A cover panel for the front of a white hospital robot. Behind it are the breaker and fuses, which a technician reaches a few times a year.
- It fills an opening 385 mm wide and 137 mm high with 10 mm corner radii, and lies flush with the body round it.
- The body there is curved across its width to a radius of about 1,050 mm and straight along its height. Its wall is 3 mm thick.
- Two upright ribs, 15.9 mm wide and 95 mm high, are bonded to the panel's inner face, 60 mm either side of its middle. They carry the magnets that hold it.
- It is taken off by a push on one end, which rocks it over a rib.
- Wiped with disinfectant and exposed to peroxide vapour.
- Quantity: 120 a year.

The panel curves one way only, so it needs no vacuum mould. A flat blank of 3 mm ABS is cut to shape, warmed and bent over a simple former, then painted with the body. Bending doesn't stretch the sheet, so the wall stays at 3 mm.

It measures 382 × 134 mm, which leaves a 1.5 mm gap all round. That takes up small errors in the bend and gives the panel room to rock. The corners have 9 mm radii to follow the opening's 10 mm.

At 1,050 mm radius the ends lie 17.5 mm behind the middle. The panel overhangs the ribs by about 120 mm on each side. The curve runs along this overhang, so it doesn't stiffen it against a push on the end: it bends there like a flat sheet 134 mm wide and 3 mm thick, by about 0.9 mm for each newton (ABS, 2,200 MPa). The same overhang is the lever for taking it off, and it is a springy one. The end meets the rim of the electrical box's lid after about 24 mm, which takes 27 N at most, so the magnets must let go at a lighter push. Neodymium discs of 15 × 5 mm, the size that the ribs carry, don't: each holds about 30 N on the lid's 1.9 mm steel, and the far rib's two sit about as far from the tipping edge as the pushed end does, so they take a push of about 60 N. The panel would stay on. The magnets must be ferrite discs of the same size, which hold about 4 N each. They let go at about 9 N, with the end some 15 mm in, counting the bend between the ribs too, and their 16 N together still holds the panel and its ribs, which weigh 3.5 N. That is still to be tried on a first panel; if they hold longer, they must be weaker ones. There are no holes and no handle, so nothing catches dirt or shows from the front. The inner face stays plain for bonding the ribs.

CAD program (FreeCAD, mm):

```python
"""Hatch."""

import math

import FreeCAD as App
import Part
from FreeCAD import Vector


def box_outline(x, z, y, r):
    """The wire of a rounded rectangle, x and z to each side, at height y."""
    arcs = []
    for sx, sz, start in ((-1, -1, 180), (1, -1, 270), (1, 1, 0), (-1, 1, 90)):
        centre = Vector(sx * (x - r), y, sz * (z - r))
        angles = [math.radians(start + a) for a in (0, 45, 90)]
        arcs.append([centre + Vector(r * math.cos(a), 0, r * math.sin(a)) for a in angles])
    edges = []
    for arc, following in zip(arcs, arcs[1:] + arcs[:1]):
        edges.append(Part.Arc(*arc).toShape())
        edges.append(Part.LineSegment(arc[2], following[0]).toShape())
    return Part.Wire(edges)


WALL = 3  # of the formed covers
TRIM_R = 10  # inside corners of trimmed edges
HATCH_W = 382
HATCH_H = 134
HATCH_CROWN = 1050
width = HATCH_W
height = HATCH_H
t = WALL
corner = TRIM_R - 1
crown = HATCH_CROWN

spread = math.tan(math.asin(width / 2 / crown))
ends = [box_outline((crown - y) * spread, height / 2, y, corner) for y in (-5, 30)]

base = Vector(0, crown, -height)
panel = Part.makeCylinder(crown, 2 * height, base).cut(Part.makeCylinder(crown - t, 2 * height, base))
panel = panel.common(Part.makeLoft(ends, True))

result = panel
Part.show(result)
```
